A flat belt, 20 mm wide and 0.8 mm thick with steel cords, doubles the motion of a two-stage slide in a cleanroom vehicle, and at two places this part holds the clamped belt at its distance from the plate behind it. The belt's near face runs 8.2 mm from that plate, parallel to the travel, and pulls with up to 540 N; a clamp plate of 40 x 20 mm presses on it, drawn by two M4 screws 30 mm apart that come through the plate. At one of the two places an M4 screw, with a head 7 mm across, also lies under the belt's centreline, 4.1 mm from the plate, and pulls this clamp toward a second one to tension the belt; 600 parts are needed a year.

The part has to set a height and take a tension screw, so a small solid block does both. It is milled from 6061 plate; the long bore is drilled in a jig.

It is 8.2 mm high, which keeps the belt parallel to the slide. If the belt ran at a slope, its tension would change along the stroke. The outline of 40 x 20 mm matches the clamp plate, so the belt is backed over the whole grip. The two 4.5 mm screw holes stand 30 mm apart and pass the belt's edges by 2.75 mm, so no cord is cut.

The tension screw runs through a 4.5 mm bore at half height, with 1.85 mm of metal above and below. There it pulls only 4.5 mm from the belt's own middle and hardly tips the clamp. Its 7 mm head stays within the block's height. At the other place the bore stays empty, which saves a second kind of part.

The part in build123d (millimetres):

```python
"""Belt pad."""

from math import hypot
from build123d import *

def grid(us, vs):
    return [(u, v) for u in us for v in vs]


def both(size):
    return (-size, size)


CLEAR = {3: 3.4, 4: 4.5, 5: 5.5, 6: 6.6}
GUIDE_H = {9: 10, 15: 16}
STAGE_T = 12
IDLER_D = 26
BELT_T = 0.8
CLAMP_HALF = 20
CLAMP_L = 20
CLAMP_HOLES = grid(both(15), [0])
BELT_PAD_H = GUIDE_H[15] + STAGE_T / 2 - IDLER_D / 2 - BELT_T
UP = (0, 0, 1)
FAR = (0, 1, 0)
AHEAD = (1, 0, 0)
ADD, CUT, CENTRE = Mode.ADD, Mode.SUBTRACT, [(0, 0)]


def outline(points):
    """A polygon; a third number rounds that corner."""
    with BuildSketch() as sketch:
        Polygon(*[p[:2] for p in points], align=None)
        for u, v, radius in (p for p in points if len(p) > 2 and p[2]):
            fillet(min(sketch.vertices(), key=lambda c: hypot(c.X - u, c.Y - v)), radius)
    return sketch.sketch


def oblong(u0, u1, v0, v1, radius=0):
    return outline([(u0, v0, radius), (u1, v0, radius), (u1, v1, radius), (u0, v1, radius)])


def discs(diameter, points):
    with BuildSketch() as sketch:
        with Locations(*points):
            Circle(diameter / 2)
    return sketch.sketch


def across(axis, at):
    return {"X": Plane.YZ.offset(at), "Y": Plane.XZ.offset(-at), "Z": Plane.XY.offset(at)}[axis]


def pad(sketch, start, end, axis="Z", mode=ADD):
    """Extrudes a sketch between two places on an axis."""
    extrude(across(axis, min(start, end)) * sketch, abs(end - start), dir={"X": AHEAD, "Y": FAR, "Z": UP}[axis], mode=mode)


def pocket(sketch, start, end, axis="Z"):
    pad(sketch, start, end, axis, CUT)


def drill(diameter, start, end, points=CENTRE, axis="Z"):
    pocket(discs(diameter, points), start, end, axis)


bore = CLEAR[4]

with BuildPart() as part:
    pad(oblong(*both(CLAMP_HALF), *both(CLAMP_L / 2), 2), 0, BELT_PAD_H)
    drill(CLEAR[4], 0, BELT_PAD_H, CLAMP_HOLES)
    drill(bore, *both(CLAMP_L / 2), [(0, BELT_PAD_H / 2)], "Y")

result = part.part
```
